Please pad the inside of a hard shin shell. A user of 100 kg, held standing by a training robot, presses each shin into it with about 370 N, just under the kneecap.

Measure from the middle of the shell's inner front face, z up. The inside is 113 mm wide there, 129 mm at the top (z = 64) and 77 mm at the bottom (z = -144), and its sides flare outward by 12°. They reach about 90 mm back at most. The corners between front and sides are rounded, by about 32 mm at the top and 20 mm at the bottom; the widths are taken as if these corners were sharp. A steel backing, 60 mm wide, 112 mm high and 5 mm thick with 12 mm corners, lies centred on the front face and must not be felt.

Calves measure up to 400 mm round. The surface touches skin or thin trousers and is disinfected after every user. Two per robot, 2,000 a year.

Pressure comes at the front, while the sides only steer the leg, so the padding is uneven on purpose: 15 mm at the front and 6 mm at the sides. With thick sides a 127 mm calf would jam before it reached the front.

I choose self-skinning foam poured into a two-part mould. It comes out with a closed skin that can be wiped, and needs no sewn cover. The outside copies the shell's inside, and its edges end flush with the shell's, so it can be glued in without trimming.

A pocket in the back takes the steel. It measures 63 x 114 mm at its mouth and is 5.2 mm deep, a little over the plate's size, so the foam lies flat on the shell round it. About 10 mm of foam remains between steel and shin. The pocket's walls taper by 3° to release from the mould.

CAD program (CadQuery, mm):

```python
"""Knee liner. x runs back toward the leg from the shell's outer front face, so the brief's datum, on the inner face, lies at x = 3; z is up."""

import math
import cadquery as cq


def rounded_outline(corners):
    """A sketch through corners (x, y) or (x, y, radius)."""
    outline = cq.Sketch().polygon([c[:2] for c in [*corners, corners[0]]])
    for c in corners:
        if len(c) > 2:
            corner = cq.selectors.NearestToPointSelector((*c[:2], 0))
            outline = outline.vertices(corner).fillet(c[2]).reset()
    return outline


def both_sides(corners):
    """Corners of one half (y > 0), followed by their mirror images."""
    return [*corners, *[(c[0], -c[1], *c[2:]) for c in reversed(corners)]]


KNEE_ROWS, KNEE_FLARE = ((-160, 39, 22), (80, 69, 36)), 12  # height, half width, corner radius; a calf of 400 girth seats on the front
LINER_WING_T = 6  # the liner thins toward the wings, which only guide the leg
KNEE_WALL = 3
LINER_T = 15
BACKING, BACKING_T, BACKING_R = (60, 112), 5, 12  # the steel under the liner reaches up to where the shin bears
KNEE_SIDE = [(-5, -144), (21, -142, 13), (45, -97, 60), (88, -50, 40), (95, 30, 22), (-5, 66)]


def knee_body(front, wings):
    """The shin's trough, open toward +x; so far inside the shell's front and its wings."""
    spread = math.tan(math.radians(KNEE_FLARE))
    sections = []
    for z, half, radius in KNEE_ROWS:
        outline = rounded_outline(both_sides([
            (front, half - wings + spread * front, radius - wings),
            (140 + front, half - wings + spread * (140 + front)),
        ]))
        sections.append(outline.moved(cq.Location(cq.Vector(0, 0, z + math.copysign(front / 4, z)))))
    return cq.Workplane("XY").placeSketch(*sections).loft(ruled=True)


def knee_layer(inset, front, wings):
    side = cq.Workplane("XZ").placeSketch(rounded_outline(KNEE_SIDE)).extrude(100, both=True)
    return (
        knee_body(inset, inset)
        .cut(knee_body(inset + front, inset + wings))
        .intersect(side)
    )


# room for the backing plate
backing_room = (
    cq.Workplane("YZ", origin=(KNEE_WALL - 1, 0, 0))
    .placeSketch(cq.Sketch().rect(BACKING[0] + 3, BACKING[1] + 2).vertices().fillet(BACKING_R).reset())
    .extrude(BACKING_T + 1.2, taper=3)
)

result = knee_layer(KNEE_WALL, LINER_T, LINER_WING_T).cut(backing_room)
```
